Mesh guards hang outside a moving carriage and cover its shafts and pinions. Each guard weighs about 15 kg and is carried at four points, 1,060 mm apart along the carriage and 492 mm in height. At every point a support must bridge the 107 mm from the carriage's flat side bar, 50.8 mm high, to the inner face of the guard's frame, a hollow section 31.75 mm wide. The guard comes off for service, so the outer joint must open with a hand tool; the inner one never does. Allow for somebody leaning on one point with 500 N. We use 400 supports a year, in a dusty hall.

The length is given; what remains is section and joint. Round bar of 31.75 mm is as wide as the guard's frame, so the whole flat of the frame bears on it and doesn't rock. The inner end is welded to the side bar.

Strength hardly matters: 500 N at about 123 mm is 62 N m, or 20 MPa in S235. A thinner bar would hold, but would dent the frame's thin wall.

The outer end has a blind M10 thread, 24 mm deep, on the axis. A screw goes in from the front through the frame, and the guard comes off without anybody reaching behind it. A blind hole also keeps water from the weld. The part is cut from bar on a lathe, which faces both ends square and taps the thread.

The model, in CadQuery:

```python
"""Standoff."""

import cadquery as cq

IN = 25.4  # bar, tube and plate are stocked in inch sizes
T3 = 2.66
T13 = 12.7
POST = 4.75 * IN
POST_X = 848
OUT_X = POST_X + POST / 2
UCP207 = (1.375 * IN, 47.6, 167, 48, 127, 17, 18, 93, 42.9, 17.5, 46.7)
SHIM = T3  # changed for a thicker or thinner one to set a bearing
MODULE = 4
PINION_TEETH = 18
MESH_GAP = 0.8
RACK_H = 1.75 * IN
RACK_X = OUT_X + RACK_H - MODULE  # pitch line
LEVEL_X = RACK_X + MODULE * PINION_TEETH / 2 + MESH_GAP
LEVEL_PAD_T = 1.375 * IN
SIDE_OUT = LEVEL_X - UCP207[1] - SHIM - LEVEL_PAD_T  # outer face of the uprights
SCREEN_X = 1036
SCREEN_BAR = 1.25 * IN
PITCHES = {4: 0.7, 5: 0.8, 6: 1, 8: 1.25, 10: 1.5, 12: 1.75, 16: 2, 20: 2.5, 24: 3}


def tap_drill(d):
    return {4: 3.3, 8: 6.8, 12: 10.2}.get(d, d - PITCHES.get(d, 1))


def blind_thread(top, d, depth):
    """A tapped hole, with the tap drill's run-on and point below it."""
    core, floor = tap_drill(d), depth + 3 * PITCHES[d]
    return (
        cq.Workplane("XZ")
        .moveTo(0, top)
        .lineTo(d / 2, top)
        .lineTo(d / 2, top - depth)
        .lineTo(core / 2, top - depth)
        .lineTo(core / 2, top - floor)
        .lineTo(0, top - floor - 0.3 * core)
        .close()
        .revolve(360, (0, 0, 0), (0, 1, 0))
    )


STANDOFF_L = SCREEN_X - SCREEN_BAR / 2 - SIDE_OUT - T13

standoff = (
    cq.Workplane("XY")
    .circle(SCREEN_BAR / 2)
    .extrude(STANDOFF_L)
    .cut(blind_thread(STANDOFF_L, 10, 24))
)

result = standoff
```
